Mechanics reach a motor through the underside of a robot's base, and this part closes that opening. It goes in a recess 158 × 125 mm and 5 mm deep, with corners of radius 12.5 mm. From the recess's centre, six blind M3 threads lie at -65, 0 and 65 mm along it and ±58 mm across. A foam seal in a step of 151 × 109 mm lies behind it. Nothing may stand below the foot, which is bolted to a flat stand. The base must bear 1 m of water, about 10 kPa. The yearly need is 1,000.

At 1 m of water the sealed area sees 10 kPa × 0.151 × 0.109 m = 165 N, which presses the plate on to its seat. The screws carry none of it, but the plate must stay flat between screws up to 116 mm apart to keep the foam pressed. I take S235 sheet, 2.66 mm thick.

In the 5 mm recess that leaves 2.3 mm for the screw heads. M3 button heads are 1.65 mm high, so they stay 0.7 mm clear of the stand without countersinks. The outline is 157 × 124 mm with 12 mm corners, 0.5 mm clear of the recess all round. Six 3.4 mm holes lie outside the seal's step, so the screws need no sealing. The blank is laser cut, its holes are drilled, and it is painted against coolant.

The part in FreeCAD (millimetres):

```python
"""Floor plate."""

import FreeCAD as App
import Part
from FreeCAD import Vector

SUMP_T = 2.66
SUMP_FROM = -58
SUMP_TO = 84
SUMP_HALF = 50
SUMP_SCREWS = [(x, y) for x in (-52, 13, 78) for y in (-58, 58)]


def floor_plate():
    """Closes the way to motor 1, its belt and its tension screws.

    The recess's centre lies at x = 13, y = 0; z = 0 lies on the seat, and z points down to the stand.
    """
    x0, x1 = SUMP_FROM - 7.5, SUMP_TO + 7.5
    y0, y1 = -SUMP_HALF - 12, SUMP_HALF + 12
    plate = Part.makeBox(x1 - x0, y1 - y0, SUMP_T, Vector(x0, y0, 0))
    upright = [e for e in plate.Edges if e.BoundBox.ZLength > SUMP_T / 2]
    plate = plate.makeFillet(12, upright)
    drilled = [Part.makeCylinder(3.4 / 2, SUMP_T + 2, Vector(x, y, -1)) for x, y in SUMP_SCREWS]
    return plate.cut(drilled)


result = floor_plate()
Part.show(result)
```
